The electromagnet of a motor's brake sits just in front of an encoder whose magnetic sensors count turns. A part between them must keep the stray field away from the sensors. It lies on the brake housing's flat rear face; angles are from one common mark.
- Three M3 screws that hold the brake pass through it, on a 42 mm circle at 45°, 165° and 285°. Their heads bear on it.
- The encoder's base stands on the same face on three feet, 5.4 across and 1.2 high, on a 39 circle at 15°, 135° and 255°. The base must not rest on this part.
- The base's pilot enters a 24 bore in the middle.
- The cover round it is 52.2 inside.
- Some damp air may be shut in.
- 30,000 a year.

Soft mild steel gives the stray field an easier path than the air behind it; aluminium or plastic would let a steady field through. DC01 sheet is pierced and blanked in one stroke, then zinc-plated against damp.

The thickness is 1 mm: as much steel as the 1.2 mm feet allow with 0.2 left under the encoder's base. So the base stands on the housing's turned face, not on sheet.

The plate covers as much as it can. The outside is 51.8, with 0.2 to the cover all round, and the bore of 24.4 just clears the pilot.

The M3 holes are 3.4. The holes for the feet are 6, 0.3 clear all round. The M3 holes let the plate be screwed down 0.2 off centre, while the pilot holds the encoder's base central within 0.05, so the feet could miss holes of 5.6, 0.1 clear all round, by 0.05. The base's own screws, which run through its feet into the housing, set its angle. Between the M3 holes and those for the feet 5.9 mm of metal remain, and 3.2 between the M3 holes and the rim.

The model, in build123d:

```python
"""Shield plate."""

import math
from build123d import *

CLEAR = {2: 2.4, 2.5: 2.9, 3: 3.4}
REAR_SHOULDER_D = 24
BRAKE_CIRCLE = 42
BRAKE_ANGLE = 45
SHIELD_D, SHIELD_T, SHIELD_BORE = 51.8, 1, REAR_SHOULDER_D + 0.4
FOOT_D = 5.4
FOOT_PLAY = 0.6  # the plate may lie 0.2 off centre on its screws, and the encoder's base 0.05
BASE_CIRCLE = 39
BASE_ANGLE = 15


def polar(radius, degrees):
    return radius * math.cos(math.radians(degrees)), radius * math.sin(math.radians(degrees))


def circle_of(diameter, count, start):
    return [polar(diameter / 2, start + k * 360 / count) for k in range(count)]


BRAKE_SCREWS = circle_of(BRAKE_CIRCLE, 3, BRAKE_ANGLE)
BASE_SCREWS = circle_of(BASE_CIRCLE, 3, BASE_ANGLE)

with BuildPart() as plate:
    with BuildSketch():
        Circle(SHIELD_D / 2)
        Circle(SHIELD_BORE / 2, mode=Mode.SUBTRACT)
    extrude(amount=SHIELD_T)
    with Locations(*BRAKE_SCREWS):
        Hole(CLEAR[3] / 2)
    with Locations(*BASE_SCREWS):
        Hole((FOOT_D + FOOT_PLAY) / 2)

result = plate.part
```
